Round the top of a wafer cabinet, one U-shaped sheet band wraps the front and another the rear, and each needs the space between its upper edge and the frame closed from above. The band is 1,000 mm wide outside with 30 mm corner radii, its legs run 149 mm along the sides to 2 mm from the side skins, and its edge lies at 1,688.5 mm, while the finished top must be level with those skins at 1,690 mm. The frame's faces stand 60 mm inside the band's, the band can shift 2 mm to front or rear on its bolts, and at the rear a 10 mm wide foam strip on the frame's face must stay covered by at least 5 mm to keep clean air in; nothing but wiping loads the part, and 120 are needed each year.

A flange folded from the band itself would have to follow its 30 mm corners, where a press brake cannot bend it. So the top is a separate flat piece of DC01, laser-cut, welded to the band's edge and powder-coated with it. A thickness of 1.5 mm brings it from 1,688.5 to 1,690 mm.

The outline repeats the band's: 1,000 mm wide, 149 mm deep, with 30 mm outer corners. It is one U, not three strips, so no joint shows at the corners, and it ties the band's two legs together.

The rim is 57 mm wide. That leaves 3 mm to the frame, and still 1 mm when the band is shifted by its full 2 mm. At the rear it covers 10 - 3 = 7 mm of the foam strip, and at least 5 mm after the same shift.

CAD program (build123d, mm):

```python
"""Band cap, drawn as it lies on the front band; the rear one is the same, turned half round.
z = 0 is its underside, 1688.5 above the floor; y = 0 is the band's outer face, and y runs to the rear."""

import math
from build123d import *

WIDTH = 1000
SIDE = WIDTH / 2
CORNER_R = 30
SHEET, GAP = 1.5, 2  # sheet thickness; gap between the band and a side skin
RIGHT = (1, 0, 0)
BACK = (0, 1, 0)
UP = (0, 0, 1)


def outline(corners):
    """A face through corners (u, v) or (u, v, radius)."""
    points, spans = [Vector(*c[:2]) for c in corners], []
    for k, (corner, p) in enumerate(zip(corners, points)):
        radius = corner[2] if len(corner) > 2 else 0
        a, b = (points[k - 1] - p).normalized(), (points[(k + 1) % len(points)] - p).normalized()
        if radius:
            half = math.acos(a.dot(b)) / 2
            leg, sag = radius / math.tan(half), radius / math.sin(half) - radius
            spans.append([p + a * leg, p + (a + b).normalized() * sag, p + b * leg])
        else:
            spans.append([p])
    edges = []
    for span, following in zip(spans, spans[1:] + spans[:1]):
        if len(span) == 3:
            edges.append(Edge.make_three_point_arc(*span))
        if (following[0] - span[-1]).length > 1e-6:
            edges.append(Edge.make_line(span[-1], following[0]))
    return Face(Wire(edges))


def mirrored(half):
    """The corners of a right half, and those of the left half after them."""
    return [*half, *[(-c[0], *c[1:]) for c in reversed(half)]]


def slab(axis, corners, start, end, mode=Mode.ADD):
    """Extrudes an outline along an axis: corners are (y, z) for "x", (x, z) for "y" and (x, y) for "z"."""
    plane, way = {"x": (Plane.YZ, RIGHT), "y": (Plane.XZ, BACK), "z": (Plane.XY, UP)}[axis]
    face = outline(corners).moved(Pos(Vector(way) * min(start, end)) * plane.location)
    extrude(face, amount=abs(end - start), dir=way, mode=mode)


BAND_SEAM_Y = 150
EDGE = GAP / 2  # a panel's edge from its seam
RIM = 57  # width of the U's rim, from the band's outer face inward

with BuildPart() as cap:
    slab("z", mirrored([(SIDE, 0, CORNER_R), (SIDE, BAND_SEAM_Y - EDGE), (SIDE - RIM, BAND_SEAM_Y - EDGE), (SIDE - RIM, RIM, 2)]), 0, SHEET)

result = cap.part
```
